Between the two cheeks of a robot's fork, 70 mm apart, this body turns about the bend axis and holds the drive of the last axis, which crosses it at right angles. From the crossing point, the bend reducer's output face lies 34 mm to one side (12 mm spigot, six M5 screws on a 23 mm circle, 5 mm dowel at 19 mm radius) and a 32 mm trunnion enters from the other; the last drive seats 22 mm ahead with a 51.9 mm spigot and six M3 screws at 37 mm radius, and its 40 mm thick rear end reaches 18 mm behind. It carries 10 kg at 215 mm and a peak torque of 74 N m, needs a closed back, and is made 60 times a year.

The drive is round and slides in from the front, so the body is a short tube: 82 mm outside, 52 inside and 54 long, turned from 6061 aluminium. It ends 32 mm behind the bend axis, which leaves 14 mm behind the drive for its leads. Four M3 threads there take a cap.

Two milled flats bring it to 68 mm across, 1 mm clear of each cheek. The reducer's six screws can only be reached from inside. The trunnion's 32 mm bore therefore serves first as a tool opening: M5 heads on a 23 mm circle span 31.5 mm and just pass. The same cutter runs on to face the opposite wall, which stays 7.5 mm thick under the heads. A reamed 12 mm hole centres the reducer's output, and the dowel fixes its angle.

The part in CadQuery (millimetres):

```python
"""Wrist body."""

import math
import cadquery as cq

M3_PITCH, M3_TAP_DRILL = 0.5, 2.5
M5_CLEAR = 5.5
DOWEL_D, DOWEL_LENGTH = 5, 12  # ISO 2338: half of the length in each piece
DRILL_POINT, RUN_OUT = 140, 3  # point angle; pitches of plain hole under a blind thread
LEAD = 0.5


def polar(r, angle):
    return r * math.cos(math.radians(angle)), r * math.sin(math.radians(angle))


def circle(pcd, n, start=0):
    return [polar(pcd / 2, start + 360 * k / n) for k in range(n)]


def spun(profile):
    """The solid of a profile of (radius, height) about z."""
    return cq.Workplane("XZ").polyline(profile).close().revolve(360, (0, 0), (0, 1)).val()


def point(d):
    """The height of a drill's point."""
    return d / 2 / math.tan(math.radians(DRILL_POINT / 2))


def blind(d, depth):
    return spun([(0, 0), (d / 2, 0), (d / 2, -depth), (0, -depth - point(d))])


def tap(depth):
    """A blind M3 thread."""
    r, deep = M3_TAP_DRILL / 2, depth + RUN_OUT * M3_PITCH
    return spun([(0, 0), (1.5, 0), (1.5, -depth), (r, -depth), (r, -deep), (0, -deep - point(M3_TAP_DRILL))])


def holes(on, points, tool):
    return on.pushPoints(points).eachpoint(lambda at: tool.moved(at), True)


GAP = 35
BEND_OUT_BOLTS = circle(23, 6)
BEND_DOWEL = (19, 30)
WRIST_BACK = -32
WRIST_FRONT = 22
WRIST_D = 82
WRIST_ROOM = 52
WRIST_FLAT = GAP - 1
WRIST_OPENING_D, WRIST_OPENING_FLOOR = 32, 26.5
WRIST_TAPS = [polar(37, side * a) for a in (45, 90, 135) for side in (1, -1)]
WRIST_CAP_TAPS = circle(64, 4, 45)

# turned ring with a flat on either side
body = (
    cq.Workplane("XY", origin=(0, 0, WRIST_BACK))
    .circle(WRIST_D / 2)
    .circle(WRIST_ROOM / 2)
    .extrude(WRIST_FRONT - WRIST_BACK)
    .edges("%CIRCLE")
    .chamfer(LEAD)
    .intersect(cq.Workplane("XY").box(2 * WRIST_FLAT, 100, 100))
)

# opening, from its floor in the far wall out through the -x flat
opening = (
    cq.Workplane("YZ", origin=(WRIST_OPENING_FLOOR, 0, 0))
    .circle(WRIST_OPENING_D / 2)
    .extrude(-(WRIST_OPENING_FLOOR + WRIST_FLAT + 1))
)
body = body.cut(opening).faces("<X").edges("%CIRCLE").chamfer(LEAD)

# bolts, pilot and dowel in the +x flat
flat = cq.Workplane("YZ", origin=(WRIST_FLAT, 0, 0))
body = (
    body.cut(flat.pushPoints(BEND_OUT_BOLTS).circle(M5_CLEAR / 2).extrude(-8))
    .cut(flat.circle(12 / 2).extrude(-8))
    .cut(holes(flat, [polar(*BEND_DOWEL)], blind(DOWEL_D, DOWEL_LENGTH / 2 + 2)))
)

# threads in the front and the back
front = cq.Workplane("XY", origin=(0, 0, WRIST_FRONT))
back = cq.Workplane("YX", origin=(0, 0, WRIST_BACK))
body = body.cut(holes(front, WRIST_TAPS, tap(9))).cut(holes(back, WRIST_CAP_TAPS, tap(8)))

# A drilled dot. Each axis has one on either side of its joint, and is mastered with the two in line
mark = cq.Workplane("ZX", origin=(0, WRIST_D / 2, 0))
result = body.cut(holes(mark, [(0, 0)], blind(3, 1.5)))
```
